Between a gearbox's corner block and its first ring gear, a housing must carry the shaft of the driving bevel. Take the joint with the block as datum, positive toward the motor. The block has a 68 mm bore, four M5 × 25 screws on a 78 mm circle and a 4 mm dowel at 40 mm radius, which goes in after the bevel has been rolled into mesh. Two 20 × 47 × 14 angular-contact bearings sit at -16 to -2 mm and 1 to 15 mm. A 64 mm carrier disc turns at 15.5 to 27 mm. The ring gear seats at 24 mm with a 70 H7 register, 2.5 mm deep, and eight M5 screws on an 80 mm circle reach 11 mm back from there. Seen from the motor with the output shaft pointing up, and counted counterclockwise from the right, the dowel sits at 15°, the first block screw at 60° and the first ring screw at 37.5°; each set is evenly spaced. The block's face is a 90 mm square with 6.5 mm cut off its corners, and the ring gear is 90 mm round. The bevel pushes sideways with up to 2.3 kN at -25 mm in an emergency stop. It runs in grease at up to 80 °C; 1,500 a year.

The bearing seats and the ring's spigot share one axis, so the part is turned, from a sawn 6061-T6 slug, and then milled and anodised, with the bearing seats and spigots masked to keep their fits.

A shoulder 3 mm wide, bored to 41 mm, separates the bearings. Mounted back to back against it, they hold the overhung bevel without a cover or nut. The 46.97 mm seats grip a full-size ring by 0.03 mm, because aluminium grows away from steel rings as it warms: by 47 mm × 11.6 × 10⁻⁶ × 60 K = 0.033 mm at 80 °C. So these seats let go a little short of 80 °C. N7 also passes a bore of 46.992 mm, in which a ring 0.011 mm under size is 0.003 mm loose from the start and 0.036 mm loose at 80 °C. That is the most that an H7 seat allows, and H7 is usual for an outer ring whose load does not turn with the shaft: the ring may creep, but the bearing still carries the bevel.

The 55 mm bearing boss ends at 15 mm, 0.5 mm short of the carrier, which turns in a 66 mm room. A ring-shaped pocket round the boss holds grease. The leg screws are sunk 8 mm so that the ring gear can cover them. The dowel hole is 4.03 mm, a slip fit, so the dowel can be driven through it once the teeth are in mesh.

The model, in build123d:

```python
"""Input flange."""

from math import cos, pi, radians, sin, tan
from build123d import *

BODY = 90
EDGE = 0.5  # lead-in on turned edges
SMALL_EDGE = 0.3
SLIP = 0.03  # off a spigot
RING_SLIP = 0.01  # off the spigots that centre a ring gear on its sun and its carrier
BORE_GRIP = 0.03  # off an angular contact bearing's seat, near the tight end of N7: there aluminium grips a full-size ring up to about 75 C, and the spacers are ground to suit the fit
PITCH = {3: 0.5, 5: 0.8, 6: 1.0, 8: 1.0}
CLEARANCE = {5: 5.5, 6: 6.6}
DRILL_PAST = 3  # pitches of core hole under a thread
SCREW = 5
SCREW_SINK_D = 9
JOINT_GRIP = 16
TIE_CIRCLE, TIE_COUNT = 80, 8
TIE_START = 180 / TIE_COUNT
TIE_THREAD = 12.5
LEG_CIRCLE, LEG_COUNT, LEG_START = 78, 4, 45  # screws under each ring gear hold the leg to the block
FLANGE_DOWEL_HOLE = 4.03  # a slip fit: the input leg turns into mesh first, and its dowel is then driven through it into the block
INPUT_TURN = 15  # of the input leg's hole pattern
FRONT_BEARING = (25, 52, 15, 33.6)  # 7205 B-2RS: bore, outside, width, inner ring's shoulder
REAR_BEARING = (25, 47, 12, 32)  # 7005 B-2RS, back to back with it: their pressure centres lie 47 apart
BEVEL_BEARING = (20, 47, 14, 30)  # 7204 B, in pairs back to back: pressure centres 45 apart
FLANGE_AT = 48
FLANGE_PLATE = 10
FLANGE_L = 24
CORNER = 6.5
ROOM_D = 68
SPIGOT_D, SPIGOT_L = 70, 2  # into the ring gears
CARRIER_ROOM_D = 66
BEVEL_BACK = 32
SPACER_L, RACE_STOP_D = 3, 41
NEAR_BEARING_AT = BEVEL_BACK
FAR_BEARING_AT = NEAR_BEARING_AT + BEVEL_BEARING[2] + SPACER_L
BEARINGS_END = FAR_BEARING_AT + BEVEL_BEARING[2]
LEG_SPIGOT_L, LEG_NOSE_D, LEG_WEB = 4, 55, 4


def steps(start, *rows):
    """Turned steps (diameter, from, to), from a start and rows of (diameter, to)."""
    ends = [start] + [to for _, to in rows]
    return [(d, ends[k], to) for k, (d, to) in enumerate(rows)]


def leg_sections(station, length):
    """Outside and inside of a housing that carries a bevel shaft's bearings, from its joint with the block."""
    start = NEAR_BEARING_AT - station
    return (steps(start, (LEG_NOSE_D, -LEG_SPIGOT_L), (ROOM_D - SLIP, 0), (BODY, length), (SPIGOT_D - RING_SLIP, length + SPIGOT_L)),
            steps(start, (BEVEL_SEAT_D, FAR_BEARING_AT - SPACER_L - station), (RACE_STOP_D, FAR_BEARING_AT - station),
                  (BEVEL_SEAT_D, BEARINGS_END - station), (CARRIER_ROOM_D, length + SPIGOT_L)))


FRONT_SEAT_D, REAR_SEAT_D, BEVEL_SEAT_D = (ring[1] - BORE_GRIP for ring in (FRONT_BEARING, REAR_BEARING, BEVEL_BEARING))
FLANGE_OUTSIDE, FLANGE_INSIDE = leg_sections(FLANGE_AT, FLANGE_L)


def polar(radius, angle):
    return (radius * cos(angle), radius * sin(angle))


def circle_of(d, count, start=0):
    """Evenly spaced places on a circle."""
    return [polar(d / 2, radians(start + 360 * k / count)) for k in range(count)]


INPUT_TIE_HOLES = circle_of(TIE_CIRCLE, TIE_COUNT, TIE_START + INPUT_TURN)
INPUT_LEG_HOLES = circle_of(LEG_CIRCLE, LEG_COUNT, LEG_START + INPUT_TURN)
INPUT_DOWEL_AT = polar(TIE_CIRCLE / 2, radians(INPUT_TURN))


def contour(rows, bore=False, edge=EDGE):
    """The corners (r, z) of turned steps, with a chamfer on each edge that stands out."""
    side, points = -1 if bore else 1, []
    for k, (d, start, end) in enumerate(rows):
        drops = [side * (d - rows[n][0]) / 2 if 0 <= n < len(rows) else d for n in (k - 1, k + 1)]
        size = edge if end - start > 2 * edge else SMALL_EDGE
        if end - start <= 2 * size:  # a low land stays square
            drops = [0, 0]
        points += [(d / 2 - side * size, start), (d / 2, start + size)] if drops[0] > size else [(d / 2, start)]
        points += [(d / 2, end - size), (d / 2 - side * size, end)] if drops[1] > size else [(d / 2, end)]
    return points


def half_section(outside, inside=None, grooves=()):
    """The sketch to revolve between an outer and an inner contour; grooves are (diameter, from, to, open toward +1 or -1)."""
    inside = inside or [(0, outside[0][1]), (0, outside[-1][1])]
    with BuildSketch(Plane.XZ, mode=Mode.PRIVATE) as half:
        Polygon(*outside, *reversed(inside), align=None)
        for d, start, end, side in grooves:
            with Locations((d / 2, start)):
                Rectangle(d / 4, end - start, align=(Align.MIN if side > 0 else Align.MAX, Align.MIN), mode=Mode.SUBTRACT)
    return half.sketch


def turned(outside, inside=None, grooves=(), edge=EDGE):
    return half_section(contour(outside, edge=edge), inside and contour(inside, True, edge), grooves)


def holes(plane, places, d, depth=None):
    with Locations(plane), Locations(*places):
        Hole(d / 2, depth)


def tapped(plane, places, size, depth):
    holes(plane, places, size, depth)
    holes(plane, places, size - PITCH[size], depth + DRILL_PAST * PITCH[size])


def level(z):
    return Plane.XY.offset(z)


def grease_room(floor, boss_d, reach):
    """A ring-shaped pocket round a bearing boss, from its floor out through the ring gear's side."""
    with BuildSketch(level(floor), mode=Mode.PRIVATE) as room:
        Circle(CARRIER_ROOM_D / 2)
        Circle(boss_d / 2, mode=Mode.SUBTRACT)
    extrude(room.sketch, reach, mode=Mode.SUBTRACT)


def square_corners(stock=0):
    """The block's chamfered square, clockwise from its upper left."""
    half, flat = BODY / 2 + stock, BODY / 2 - CORNER + stock * tan(pi / 8)
    return [(-flat, half), (flat, half), (half, flat), (half, -flat), (flat, -half), (-flat, -half), (-half, -flat), (-half, flat)]


def chamfered_square(plane):
    with BuildSketch(plane, mode=Mode.PRIVATE) as square:
        Polygon(*reversed(square_corners()), align=None)
    return square.sketch


def leg_holes(length, ties, screws, dowel, dowel_hole):
    """Threads for the tie screws, sunk holes for the screws into the block, and the dowel's hole."""
    tapped(level(length), ties, SCREW, TIE_THREAD)
    holes(level(length), screws, SCREW_SINK_D, length - JOINT_GRIP)
    holes(level(length), screws, CLEARANCE[SCREW])
    holes(level(length), [dowel], dowel_hole)


with BuildPart() as flange:
    extrude(chamfered_square(Plane.XY), FLANGE_PLATE)
    chamfer(flange.faces().sort_by(Axis.Z)[0].edges(), EDGE)
    revolve(turned(FLANGE_OUTSIDE), Axis.Z)
    revolve(half_section(contour(FLANGE_INSIDE, True)), Axis.Z, mode=Mode.SUBTRACT)
    grease_room(LEG_WEB, LEG_NOSE_D, FLANGE_L)
    leg_holes(FLANGE_L, INPUT_TIE_HOLES, INPUT_LEG_HOLES, INPUT_DOWEL_AT, FLANGE_DOWEL_HOLE)

result = flange.part
```
